Behind the connector plate of a robot's base, the cables go into a loose loop that twists as the robot turns 170° each way. This part holds them so that the connector's contacts feel none of it. Take the middle of the plate's inner face as datum, x to the right seen from outside and y up. The plate has two 5.5 mm holes at x = -10 and 40, y = -1. The clip of a 16 mm cable has its M5 screw at x = 45 and that of a pair of 9 mm leads at x = -14, both 60 mm behind the plate and driven from above. The connector's cut-out begins at y = 11.5 and a battery holder ends at y = -14; the part must pass with the plate through a frame 118 mm wide. The place is dry and closed, and 50 are made a year.

The clips have to stand 60 mm behind the plate and not give when the cables twist. A solid bar does this in one piece: 6061 flat bar, 76 mm wide, 70 mm deep and 12 mm thick, milled to size.

The thickness comes from the edge that meets the plate. Two M5 threads go into it, 12 mm deep, and a 12 mm bar leaves 3.5 mm of metal above and below each. The bar lies from y = -7 to 5, so it clears the battery holder by 7 mm and the connector's cut-out by 6.5 mm. The clip threads go right through from the top, 10 mm from the rear edge. The screws reach the shelf through the plate from outside, so shelf and clips are made up with the plate on the bench, and the cables are clipped in before the plate goes on.

The part in CadQuery (millimetres):

```python
"""Harness shelf."""

import cadquery as cq

PITCH = {3: 0.5, 4: 0.7, 5: 0.8, 6: 1, 8: 1.25, 10: 1.5, 12: 1.75}
TAP_DRILL = {3: 2.5, 4: 3.3, 5: 4.2, 6: 5, 8: 6.8, 10: 8.5, 12: 10.2}
SHELF, SHELF_AT, SHELF_HOLES = (76, 12, 70), (15, -1), 50  # behind the connector plate; its clips take the twist of the cables off the contacts
SHELF_CLIPS_X, SHELF_CLIP_IN = (45, -14), 60  # of the 16 mm cable, and of the pair of 9 mm leads

SHELF_SCREWS = [(-SHELF_HOLES / 2, 0), (SHELF_HOLES / 2, 0)]
SHELF_CLIPS = [(x, -SHELF_CLIP_IN) for x in SHELF_CLIPS_X]


def tapped(body, places, m, depth):
    """A blind thread; the drill goes three pitches further."""
    return (
        body.pushPoints(places).hole(m, depth)
        .pushPoints(places).hole(TAP_DRILL[m], depth + 3 * PITCH[m])
    )


shelf = (
    cq.Workplane("XY", origin=(*SHELF_AT, 0))
    .rect(SHELF[0], SHELF[1])
    .extrude(-SHELF[2])
)
shelf = tapped(shelf, SHELF_SCREWS, 5, 12)

clip_holes = (
    cq.Workplane("XZ", origin=(0, SHELF_AT[1] + SHELF[1] / 2, 0))
    .pushPoints(SHELF_CLIPS)
    .circle(5 / 2)
    .extrude(SHELF[1])
)

result = shelf.cut(clip_holes)
```
